Back panel for the robot's connector box: it closes the box to IP54 on a 2 mm gasket and carries everything that plugs in.

Datum is the panel's centre, seen from outside. The box has a land 520 × 140 mm round an opening of 476 × 102, with M6 threads at (±250, ±50) and (±90, ±61).

The harness fixes these places:
- (-178, 0): power socket, body 84 × 72 mm, M4 screws on 104 × 70
- (-72, 0): signal socket, body 34 × 68, upright, M4 on 32 × 88
- (-18, 0) and (-18, -34): tool socket and air coupling, M16 with nuts
- (58, 0): battery case with a 14 mm spigot, M4 on 60 × 94
- (168, 0), inside: circuit board on M3 standoffs, 100 × 80
- (-108, 34), inside: earth lead, M6, on bare metal

Nobody can reach behind the panel with a spanner for the small screws. Plugs get pulled hard. 4,000 a year.

Flat S235 sheet, 520 × 140 × 4 mm, covers the land exactly. Four millimetres keeps it flat on the gasket between screws up to 180 mm apart and stiff when a plug is pulled. It also gives an M4 thread more than five turns, so all small screws go straight into the panel and need no nuts behind.

The power socket lies on its side. Upright, its screws would stand 52 mm from the centre line, and the opening ends at 51. Lying down they are at 35. Its window is 88 × 74 mm, the signal socket's 36 × 72, a little over each body. The two M16 fittings and the battery's spigot share one hole size, 16.5 mm.

A laser cuts outline, windows and holes in one go, and changes when a connector does. Threads are tapped in a jig. The outer edge is broken by 0.3 mm before painting. The M6 earth thread and the inside face round it are masked from the paint, which would insulate the panel from its earth lead.

CAD program (build123d, mm):

```python
"""Connector panel."""

import math
from functools import cache
from typing import NamedTuple
from build123d import *

X, Y, Z = Vector(1, 0, 0), Vector(0, 1, 0), Vector(0, 0, 1)
STOCK = 3  # on the machined faces of castings
BRUSHED = 0.3
PITCH = {3: 0.5, 4: 0.7, 5: 0.8, 6: 1, 8: 1.25, 10: 1.5, 12: 1.75, 16: 2, 20: 2.5, 24: 3}
TAP_DRILL = {3: 2.5, 4: 3.3, 5: 4.2, 6: 5, 8: 6.8, 10: 8.5, 12: 10.2, 16: 14, 20: 17.5, 24: 21}
CLEARANCE = {3: 3.4, 4: 4.5, 5: 5.5, 6: 6.6, 8: 9, 10: 11, 12: 13.5, 16: 17.5, 20: 24}
HEAD = {3: 5.5, 4: 7, 5: 8.5, 6: 10, 8: 13, 10: 16, 12: 18, 16: 24, 20: 30}  # ISO 4762
BOX_REAR = 460


def four(u, v):
    return [(u, v), (-u, v), (-u, -v), (u, -v)]


def oblong(u0, u1, v0, v1, r=0):
    return [(u0, v0, r), (u1, v0, r), (u1, v1, r), (u0, v1, r)]


def facing(at, way, toward):
    """A frame at a point, with its z along way and its x along toward."""
    return Plane(origin=at, x_dir=toward, z_dir=way).location


def point(frame, *at):
    return (frame * Pos(*at)).position


def heading(frame, way):
    return point(frame, *way) - frame.position


def across(axis, at):
    """The sketch plane square to an axis; its coordinates are (y, z), (x, z) or (x, y)."""
    return {"x": Plane.YZ.offset(at), "y": Plane.XZ.offset(-at), "z": Plane.XY.offset(at)}[axis]


def outline(plane, corners):
    """A sketch through corners (u, v) or (u, v, radius)."""
    spans = []
    for i, corner in enumerate(corners):
        here, r = Vector(*corner[:2]), corner[2] if len(corner) > 2 else 0
        back, on = ((Vector(*corners[k % len(corners)][:2]) - here).normalized() for k in (i - 1, i + 1))
        half = math.radians(back.get_angle(on)) / 2
        spans.append((here + back * (r / math.tan(half)), here + (back + on).normalized() * (r / math.sin(half) - r), here + on * (r / math.tan(half))) if r else (here,))
    with BuildSketch(plane) as sketch:
        with BuildLine():
            for span, following in zip(spans, spans[1:] + spans[:1]):
                if len(span) == 3:
                    ThreePointArc(*span)
                Line(span[-1], following[0])
        make_face()
    return sketch.sketch


def merge(solid, mode=Mode.ADD, blend=0):
    """Adds a body to the part in hand or cuts it away; blend is the fillet where the two meet."""
    add(solid, mode=mode)
    if blend:
        fillet(edges(Select.NEW), blend)


def pad(axis, low, high, corners, edge=0, mode=Mode.ADD, blend=0):
    """An outline extruded along an axis; edge rounds the rims of both ends."""
    way = {"x": X, "y": Y, "z": Z}[axis]
    with BuildPart() as feature:
        extrude(outline(across(axis, low), corners), high - low, dir=way)
        if edge:
            ends = feature.faces().sort_by(Axis((0, 0, 0), way))
            fillet(ends[0].edges() + ends[-1].edges(), edge)
    merge(feature.part, mode, blend)


def turn(axis, profile, centre=(0, 0), mode=Mode.ADD, blend=0):
    """A profile of (radius, height) corners revolved about an axis through centre."""
    way, side = {"x": (X, -Z), "y": (Y, -Z), "z": (Z, -X)}[axis]
    origin = across(axis, 0).from_local_coords(centre)
    with BuildPart() as feature:
        revolve(outline(Plane(origin=origin, x_dir=side, z_dir=side.cross(way)), profile), Axis(origin, way))
    merge(feature.part, mode, blend)


def boss(axis, low, high, d, centre=(0, 0), edge=0, mode=Mode.ADD, blend=0):
    turn(axis, [(0, low), (d / 2, low, edge), (d / 2, high, edge), (0, high)], centre, mode, blend)


class Seat(NamedTuple):
    """A round machined face, with the bore or the air above it; inner leaves a spigot standing."""
    at: tuple
    up: Vector
    d: float
    height: float = STOCK + 1
    inner: float = 0
    lead: float = 0  # chamfer at the mouth of a bore

    def solid(self):
        r, h, c = self.d / 2, self.height, self.lead
        rim = [(r, h - c), (r + c, h)] if c else [(r, h)]
        with BuildPart() as tool:
            turn("z", [(self.inner / 2, 0), (r, 0), *rim, (self.inner / 2, h)])
        return tool.part.solid().moved(Plane(origin=self.at, z_dir=self.up).location)


class Drill(NamedTuple):
    """A drilled hole, tapped to thread deep or reamed if it says so; lead is the countersink at its mouth."""
    at: tuple
    way: Vector
    d: float
    depth: float
    tap: int = 0
    thread: float = 0
    reamed: bool = False
    lead: float = 0

    def solid(self):
        return drilled_room(self.d, self.depth, self.tap, self.thread, self.lead).moved(Plane(origin=self.at, z_dir=self.way).location)


@cache
def drilled_room(d, depth, tap, thread, lead):
    r = (tap or d) / 2
    mouth = [(r + lead, 0), (r, lead)] if lead else [(r, 0)]
    with BuildPart() as tool:
        turn("z", [(0, 0), *mouth, *[(r, thread), (d / 2, thread)] * bool(tap), (d / 2, depth), (0, depth + 0.3 * d)] if depth else [(0, 0), (r + lead, 0), (0, r + lead)])
    return tool.part.solid()


def tapped(at, way, size, thread, depth=0):
    return Drill(at, way, TAP_DRILL[size], depth or thread + 3 * PITCH[size], size, thread)


class Bolts(NamedTuple):
    """A group of screws. The joint's face is z = 0 of frame; the heads bear grip above it, sunk by sink, each on a washer (bore, diameter, thickness) if one is given."""
    frame: Location
    spots: list
    size: int
    length: int
    grip: float
    sink: float = 0
    standard: str = "ISO4762"
    washer: tuple = (0, 0, 0)

    def on(self, frame):
        return self._replace(frame=frame * self.frame)

    def heads(self):
        return [self.frame * Pos(x, y, self.grip) for x, y in self.spots]

    def seats(self):
        return [head * Pos(0, 0, -self.washer[2]) for head in self.heads()]

    def clear(self, depth=0):
        up, top = heading(self.frame, Z), self.grip + self.sink
        holes = [Drill(point(self.frame, x, y, top), -up, CLEARANCE[self.size], depth or top + 1) for x, y in self.spots]
        return holes + [Seat(seat.position, up, max(HEAD[self.size] + 2, self.washer[1] + 1), self.sink + self.washer[2]) for seat in self.seats() if self.sink]

    def tapped(self, depth=0):
        thread = math.ceil(self.length - self.grip + 2 * PITCH[self.size])
        return [tapped(point(self.frame, x, y, 0), -heading(self.frame, Z), self.size, thread, depth) for x, y in self.spots]


FLIP = Rot(180, 0, 0)
PANEL_SHEET, PANEL_UP = 4, 93
PANEL_SIZE = (260, 70)
GASKET_SQUEEZED = 1.7
BOX_FACE = facing((BOX_REAR, 0, PANEL_UP), X, Y)
PANEL = BOX_FACE * Pos(0, 0, GASKET_SQUEEZED)
PANEL_BOLTS = Bolts(Location(), four(250, 50) + four(90, 61), 6, 16, GASKET_SQUEEZED + PANEL_SHEET)
EARTH_RING, EARTH_WASHER = 1, 0.7
BOND_BOLT = Bolts(PANEL * FLIP, [(-108, -34)], 6, 8, EARTH_RING + EARTH_WASHER)


def panel_land(size=PANEL_SIZE, middle=PANEL_UP, r=6):
    return oblong(-size[0], size[0], middle - size[1], middle + size[1], r)


SOCKETS_AT, BATTERY_AT, BOARD_AT, AIR_IN_AT, TOOL_IN_AT = (-178, -72), 58, 168, (-18, -34), (-18, 0)  # on the connector panel
POWER_INSERT, SIGNAL_INSERT = (36, 42), (17, 34)  # half widths and lengths; the power socket is of size 32 B and lies on its side
BATTERY_BOLTS = Bolts(Location(), four(30, 47), 4, 10, 5)
BOARD_HOLES = four(50, 40)
TOOL_OUT_AT = (14, 35)
BULKHEAD_THREAD = 16


def round_insert(insert, x, y, r=0):
    return oblong(-insert[0] - x, insert[0] + x, -insert[1] - y, insert[1] + y, r)


def socket_bolts(insert):
    return Bolts(Location(), four(insert[0] - 1, insert[1] + 10), 4, 10, 5)


def make_plate(corners, thickness, holes, windows=()):
    """A flat piece on z = 0; holes are (spots, diameter), and a number for corners is a disc's diameter."""
    with BuildPart() as plate:
        if isinstance(corners, list):
            pad("z", 0, thickness, corners)
        else:
            boss("z", 0, thickness, corners)
        for window in windows:
            pad("z", 0, thickness, window, mode=Mode.SUBTRACT)
        for spots, d in holes:
            with Locations(*spots):
                Hole(d / 2)
    return plate.part


def socket_cutout(place, insert):
    """The window and the screw holes that a socket needs in its panel."""
    flat = lambda x, y: tuple(point(place, x, y, 0))[:2]
    return [(*flat(x, y), r) for x, y, r in round_insert(insert, 1, 2, 2)], [flat(*spot) for spot in socket_bolts(insert).spots]


SOCKETS = [(Pos(SOCKETS_AT[0], 0) * Rot(0, 0, 90), POWER_INSERT), (Pos(SOCKETS_AT[1], 0), SIGNAL_INSERT), (Pos(*TOOL_OUT_AT) * Rot(0, 0, 90), SIGNAL_INSERT)]
SOCKET_WINDOWS, SOCKET_TAPS = zip(*(socket_cutout(*socket) for socket in SOCKETS))
PANEL_TAPS = {4: SOCKET_TAPS[0] + SOCKET_TAPS[1] + [(BATTERY_AT + x, y) for x, y in BATTERY_BOLTS.spots], 3: [(BOARD_AT + x, y) for x, y in BOARD_HOLES], 6: [(x, -y) for x, y in BOND_BOLT.spots]}


def connector_panel_blank(taps):
    holes = [(PANEL_BOLTS.spots, CLEARANCE[6]), ([AIR_IN_AT, TOOL_IN_AT, (BATTERY_AT, 0)], BULKHEAD_THREAD + 0.5), *((spots, size) for size, spots in taps.items())]
    return make_plate(panel_land(middle=0), PANEL_SHEET, holes, SOCKET_WINDOWS[:2])


def up(frame, z):
    return frame * Pos(0, 0, z)


plate = connector_panel_blank(PANEL_TAPS)

with BuildPart() as piece:
    add(plate)
    sides = piece.faces().sort_by(Axis.Z)
    chamfer(sides[0].outer_wire().edges() + sides[-1].outer_wire().edges(), BRUSHED)

result = piece.part
```
